Three spiral springs in a dial vacuum gauge each need an anchor on a small turning steel shaft. One design must serve all three.

The shaft's seat is 2.02 mm in diameter and 2.0 mm long. It ends at a 3 mm shoulder; a fixed plate lies at its other end, and your part must stay at least 0.3 mm clear of that. The spring is a ribbon 0.05 mm thick and 1.0 or 1.6 mm wide. Its inner half turn lies round your part, and the next turn starts 2.3 mm from the axis.

The spring is attached first. The assembler then sets the anchor on the shaft at whatever angle gives the right wind, and it must hold there against 0.16 N mm. Two of the springs also pass 1 A through the anchor into the shaft. The gauge works dry, at -50 to +60 °C. We need 60,000 a year.

The wind is set by angle, so the anchor must grip at any angle. That rules out a key or flat and leaves a plain ring, pressed on.

The bore is 2.0 mm on a 2.02 mm seat. The ring stretches by up to 0.02 / 2 = 1%, which is past yield, so I use ductile C260 brass. Even 10 MPa of grip on the 10 mm² bore holds 10 x 10 x 0.1 x 1 = 10 N mm, against 0.16 needed. Brass also takes solder, which fixes the ribbon and carries its 1 A.

The outside is 3 mm. That leaves a 0.5 mm wall and keeps the ring and its solder well inside the next turn at 2.3 mm radius. The height of 1.6 mm backs the widest ribbon over its full width and, with the ring against the shoulder, leaves 0.4 mm to the plate.

It is turned from bar, parted off and tumbled to clear the burrs.

The part in CadQuery (millimetres):

```python
"""Collet."""

import cadquery as cq

COLLET_D = 3
COLLET_BORE = 2
COLLET_H = 1.6

result = (
    cq.Workplane("XY")
    .circle(COLLET_D / 2)
    .circle(COLLET_BORE / 2)
    .extrude(COLLET_H)
)
```
